- Outer bearing of a pool robot's brush shaft, where the shaft passes through the chassis wall.
- Datum: the wall's face on the brush side.
- Wall: ASA, 3.1 thick, with a hole of 12 diameter. The part is put in from the brush side.
- Shaft: stainless steel, 8 diameter, 80 rpm, both directions.
- On the brush side a retaining clip on the shaft turns 2.1 from the wall and may rub.
- On the other side a gear turns, its face 4.6 from the datum.
- Radial load: 26 N running, 150 N if the brush jams.
- Always under water, with sand; no lubricant.
- 60,000 to be made yearly.

ASA would wear quickly under a turning shaft, so the wall gets a bush of acetal, which runs on wet steel without grease. It is a small two-plate moulding.

The bore is moulded at 8.3 mm, and closes by 0.05 to 0.09 mm when the bush is pressed into the wall. The 0.2 to 0.25 mm of play that is left lets fine sand wash through and allows for a wall that is not quite square to the shaft. The body measures 12.1 mm, about 0.1 mm over the hole, and is pressed in; a chamfer on its end leads it.

A flange 16 mm across and 1.5 mm thick stops it against the wall and gives the clip a face to rub on. The body is 4.4 mm long, so it stands out past the wall and still clears the gear by 0.2 to 0.3 mm. Together they give some 5.2 mm of bearing length: 150 / (8 × 5.2) = 3.6 MPa when jammed, and 0.6 MPa in normal running.

The part in CadQuery (millimetres):

```python
"""Brush bush."""

import cadquery as cq

BUSH_FLANGE = 1.5
PLAY = 0.3
SHAFT_D = 8

bore = SHAFT_D + PLAY
d = 12
length = 4.4
flange_d = 16
taper = 0

bush = (
    cq.Workplane("XZ")
    .polyline([
        (bore / 2 + 0.4, -BUSH_FLANGE),
        (flange_d / 2, -BUSH_FLANGE),
        (flange_d / 2, 0),
        (d / 2 + 0.045, 0),
        (d / 2 + 0.045 - taper * (length - 0.6), length - 0.6),
        (d / 2 - 0.4, length),
        (bore / 2 + 0.4, length),
        (bore / 2 + taper * length, length - 0.3),
        (bore / 2, 0.4 - BUSH_FLANGE),
    ])
    .close()
    .revolve(360, (0, 0), (0, 1))
)

result = bush
```
